The top edge of one half of a cargo basket, this rail keeps the load in and takes the pull that stops the half from sagging behind the car. Heights are from the top of the 19.05 mm square lower rail and distances from the upright face that the lower rail's ends are welded to: the rail stands on the lower rail 14.5 mm out at ±236.5 mm across, each foot welded all round over a 4 mm hole into that tube, which has drains in its underside, and rests on two plates 485 mm out and a post 631 mm out, all 87.9 mm high. A channel 19.85 mm wide inside drops over each side, held by a horizontal M8 bolt 118.25 mm out and 97.4 mm up, and pulls inward with 1.7 kN, or 5 kN on bad roads, which must be taken without slack; 40,000 are needed a year, for outdoor use.

Bending the rail's own ends down makes its feet, which saves two posts and their upper welds. It is one 19.05 mm square tube with a 1.4 mm wall, which fits the channels with 0.8 mm to spare.

Four rotary-draw bends over a mandrel, at a 75 mm centre-line radius, shape it. That is nearly four tube depths, and it still leaves 22 mm of straight foot above the weld. The feet stay open, so water can run down and out of them through the holes in the lower rail.

The bolt holes are 9 mm, drilled in a jig 118.75 mm out. That is 0.5 mm beyond the bolt's axis, so the bolt touches the hole's inner edge from the start and the pull needs no friction. It bears on two walls: 1.7 kN / (2 × 1.4 × 8 mm²) = 76 MPa, or about 225 MPa on bad roads, too near S235's yield, so it is S355. The holes lie 29 mm past the end of the bend, on undistorted tube.

The model, in FreeCAD:

```python
"""Upper rail. Stands on its two feet, at z = 0."""

import math

import FreeCAD as App
import Part
from FreeCAD import Vector

BASKET_L, BASKET_W, BASKET_H = 1345, 492, 126
BEAM = 50.8
TUBE = 19.05
TUBE_WALL = 1.4
TUBE_R = 1.5  # stock tube has round corners
UPPER_BEND_R = 75
FOOT_X = 14.5  # from the mounting bar to the middle of the upper rail's foot
BAR_T = 6.35
M8_SPAN = 300
M8_BOLT = (8, 13, 5.3, 40)
M8_HOLE = 9
ROOT_X = BEAM / 2 + BAR_T  # the mounting bar's outer face
REACH = BASKET_L / 2 - ROOT_X - TUBE / 2  # from there to the middle of the outer end
RAIL_Y = (BASKET_W - TUBE) / 2
RISE = BASKET_H - TUBE  # between the rails' centre lines
UPPER_Z = RISE - TUBE / 2  # the upper rail's centre line over its feet
M8_PLAY = (M8_HOLE - M8_BOLT[0]) / 2
RAIL_HOLE_X = M8_SPAN / 2 + M8_PLAY - ROOT_X


def bent_path(points, r):
    """Wire through the points, with its square corners rounded to r."""
    edges = []
    start = points[0]
    for before, corner, after in zip(points, points[1:], points[2:]):
        u = (before - corner).normalize()
        v = (after - corner).normalize()
        bend_start = corner + u * r
        bend_middle = corner + (u + v) * (r * (1 - math.sqrt(0.5)))
        bend_end = corner + v * r
        edges.append(Part.LineSegment(start, bend_start).toShape())
        edges.append(Part.Arc(bend_start, bend_middle, bend_end).toShape())
        start = bend_end
    edges.append(Part.LineSegment(start, points[-1]).toShape())
    return Part.Wire(edges)


def bent_bar(path, size, r):
    flat = size - 2 * r
    corner = Vector(FOOT_X - flat / 2, -RAIL_Y - flat / 2, 0)
    section = Part.makePlane(flat, flat, corner).makeOffset2D(r)
    return path.makePipeShell([section.OuterWire], True, False, 1)


front = [(FOOT_X, -RAIL_Y, 0), (FOOT_X, -RAIL_Y, UPPER_Z), (REACH, -RAIL_Y, UPPER_Z)]
points = front + [(x, -y, z) for x, y, z in reversed(front)]
path = bent_path([Vector(*p) for p in points], UPPER_BEND_R)

rail = bent_bar(path, TUBE, TUBE_R).cut(
    bent_bar(path, TUBE - 2 * TUBE_WALL, TUBE_R - TUBE_WALL)
)
bolt_holes = Part.makeCylinder(
    M8_HOLE / 2, 2 * BASKET_W, Vector(RAIL_HOLE_X, -BASKET_W, UPPER_Z), Vector(0, 1, 0)
)

result = rail.cut(bolt_holes).removeSplitter()
Part.show(result)
```
